- A plate at the tip of a field robot's arm carries a sliding camera head. Two of these parts hold the plate's upper end back.
- Datum: the plate's rear face at the attachment height, 110 mm to either side of the middle.
- Other end: a welded cross tube, 20 mm in diameter, with its axis 389 mm behind and 159 mm below the datum.
- The plate is also welded to two posts centred 172 mm below the datum.
- The head and its wings weigh 140 N, about 0.18 m ahead of the posts. Allow three times that on rough ground.
- A camera cable, 5.4 mm thick, is tied along each part.
- Plate and tube are aluminium 6061. Outdoor use, 20 a year.

The head's weight tips the plate forward about its posts: 3 × 140 × 0.18 = 76 N m. Over 172 mm of height that is 440 N, or 220 N for each stay. Along a slope of 22.2° it becomes 238 N of pull, and it can reverse when the head bounces.

A straight tube of 14 × 2 mm in 6061-T6 takes this easily. Its section is 75 mm², so the stress is about 3 MPa, and it would buckle only above 5 kN. The 2 mm wall suits TIG welding to the thicker plate, and a cable tie grips the round tube anywhere.

It is 410 mm long on its axis, the distance between the two points less the cross tube's radius. The front end is mitred at 22.2° to lie flat on the plate. The rear end is notched to the cross tube's radius of 10 mm. A square end would touch the cross tube only at its left and right; above and below, the gap would grow to 10 − √(10² − 7²) = 2.9 mm, too wide for a fillet on a 2 mm wall. The notch's lips reach round the cross tube, so the stay can't drop straight in: hook it on with its front end raised, then swing it down onto the plate.

A 3 mm hole in the underside, 10 mm ahead of the notch's floor, vents the tube. Without it, once both ends are welded all round, the hot air inside would blow through the last weld. The tube slopes down to this end, so the hole also drains it, all but a few drops.

CAD program (CadQuery, mm):

```python
"""Arm stay. The origin is the datum, on the tube's axis; z runs along the tube to the cross tube, and x is the tube's upper side."""

import math
import cadquery as cq

ARM_NOSE = -1721
ARM_CHORD = 23
ARM_ARCH_Z = 754
ARM_FIRST, ARM_PITCH = -1560, 203
ARM_TOP = (1066, 17, 7)
RUNG_D = 20
POST = 25
STAY_D = 14
STAY_WALL = 2
STAY_Z = 1208
VENT_D, VENT_AT = 3, 10  # so far ahead of the notch's floor


def arm_tubes(row):
    return [(ARM_FIRST + k * ARM_PITCH, max(row[0] - k * row[1], ARM_ARCH_Z + ARM_CHORD)) for k in range(row[2])]


STAY_FROM, STAY_TO = (ARM_NOSE - POST, STAY_Z), arm_tubes(ARM_TOP)[1]
STAY_LEN = math.dist(STAY_FROM, STAY_TO) - RUNG_D / 2
STAY_ANGLE = math.degrees(math.atan2(STAY_FROM[1] - STAY_TO[1], STAY_TO[0] - STAY_FROM[0]))

mitre_z = STAY_D * math.tan(math.radians(STAY_ANGLE))
mitre = (
    cq.Workplane("XZ")
    .polyline([(-STAY_D, mitre_z), (STAY_D, -mitre_z), (STAY_D, -2 * STAY_D), (-STAY_D, -2 * STAY_D)])
    .close()
    .extrude(STAY_D, both=True)
)
# notch for the cross tube
notch = cq.Workplane("XZ", origin=(0, 0, STAY_LEN + RUNG_D / 2)).circle(RUNG_D / 2).extrude(STAY_D, both=True)
# vent and drain, through the underside only
vent = cq.Workplane("YZ", origin=(0, 0, STAY_LEN - VENT_AT)).circle(VENT_D / 2).extrude(-STAY_D)

stay = (
    cq.Workplane("XY", origin=(0, 0, -STAY_D))
    .circle(STAY_D / 2)
    .circle(STAY_D / 2 - STAY_WALL)
    .extrude(STAY_LEN + STAY_D + RUNG_D / 2)
    .cut(mitre)
    .cut(notch)
    .cut(vent)
)

result = stay
```
